A belt pulley drives the input shaft of a wrist reducer. This plate must close the reducer's grease room on the belt side and support the shaft there.

Heights run from the reducer's outer face, positive toward the belt. The reducer's flange has sixteen M8 clearance holes on R87 and sits in a Ø190 bore that ends at +4. Inside it a carrier turns at −2, with a Ø60 recess down to −12. The shaft is Ø26 up to 0 and Ø20 above. Use a 6004 bearing (20 × 42 × 12) against that shoulder, and a 26 × 42 × 7 lip seal. The pulley's Ø27 hub clamps the bearing's inner ring at +12; its Ø66 flange starts at +18 and the belt's edge runs at +21. The belt pulls with about 430 N at +31. The plate must locate the shaft endwise, and let grease be filled and drained. 300 a year.

Bearing and seal share an outside diameter of 42 mm, so one bore takes both. The bearing stands at 0 to +12 against a lip at the belt side, a circlip holds it from inside with 0.1 mm of end play, and the seal sits below them. That makes a boss 10 mm deep. At Ø56 it dips into the carrier's recess with 2 mm of room all round.

Everything is round about one axis, so I turn the plate from aluminium 6061-T6; 430 N does not call for steel. Its Ø190 rim fits the bore that also takes the reducer's flange, which centres the bearing on the shaft.

The plate is 16 mm thick and ends 2 mm under the pulley's flange. An M8 head on top of it would stand at +24, level with the belt. I sink the heads 6 mm, so they end at +18. Two M10 plugs on R62 fill and drain the grease. Liquid sealant on their threads and on the plate's face against the reducer keeps it in.

The model, in FreeCAD:

```python
"""Bearing plate. z points toward the belt; the reducer's outer face, from which the heights are given, lies at z = 114."""

import math
import FreeCAD as App
import Part
from FreeCAD import Vector

FIT = 0.02  # clearance of a pilot, off its radius
SNUG = 0.01
CLEAR = {8: 9}
RED5_FLANGE, RED5_CIRCLE, RED5_HIGH = 95, 87, 114
BEARINGS = {"6004": (20, 42, 12)}
CIRCLIP_THICK, CIRCLIP_GROOVE, CIRCLIP_GROOVE_WIDE = 1.75, 44.5, 1.85
END_PLAY = 0.1
PULLEY_LOW = 126
PLATE_5_TOP = 130
PLATE_5_SEAT = 124
PLATE_5_BOSS = (28, 104)


def polar(radius, angle):
    return radius * math.cos(math.radians(angle)), radius * math.sin(math.radians(angle))


def ring(radius, count, first=0):
    return [polar(radius, first + 360 * k / count) for k in range(count)]


def broken(profile):
    """A turned profile with its chamfers: a third number breaks that corner."""
    points = []
    for before, p, after in zip(profile[-1:] + profile, profile, profile[1:] + profile[:1]):
        if len(p) == 2:
            points.append(p)
            continue
        for q in (before, after):
            share = p[2] / math.dist(p[:2], q[:2])
            points.append(tuple(p[i] + share * (q[i] - p[i]) for i in (0, 1)))
    return points


def turned(profile):
    points = [Vector(r, 0, z) for r, z in broken(profile)]
    section = Part.Face(Part.makePolygon(points + points[:1]))
    return section.revolve(Vector(0, 0, 0), Vector(0, 0, 1), 360)


def drilled(points, d, start, end):
    """The cylinders that a set of holes takes away."""
    return [Part.makeCylinder(d / 2, end - start, Vector(x, y, start)) for x, y in points]


CASE_5_RING = ring(RED5_CIRCLE, 16, 11.25)
PLATE_BORE = (BEARINGS["6004"][1] - SNUG) / 2
BEARING_PLATE_PROFILE = [(PLATE_BORE, PLATE_5_BOSS[1], 0.5), (*PLATE_5_BOSS, 0.5), (PLATE_5_BOSS[0], RED5_HIGH),
                         (RED5_FLANGE - FIT, RED5_HIGH, 0.5), (RED5_FLANGE - FIT, PLATE_5_TOP, 1),
                         (18.5, PLATE_5_TOP, 0.5), (18.5, PULLEY_LOW), (PLATE_BORE, PULLEY_LOW)]
PLATE_PLUGS = ring(62, 2, 90)
casting = turned(BEARING_PLATE_PROFILE)

# circlip groove
groove_low = RED5_HIGH - END_PLAY - CIRCLIP_THICK
part = casting.cut(Part.makeCylinder(CIRCLIP_GROOVE / 2, CIRCLIP_GROOVE_WIDE, Vector(0, 0, groove_low)))

# reducer screws, with their spot faces
holes = drilled(CASE_5_RING, CLEAR[8], RED5_HIGH - 1, PLATE_5_SEAT + 1)
holes += drilled(CASE_5_RING, 14, PLATE_5_SEAT, PLATE_5_TOP + 1)

# grease plugs
holes += drilled(PLATE_PLUGS, 10, RED5_HIGH - 1, PLATE_5_TOP + 1)

result = part.cut(holes)
Part.show(result)
```
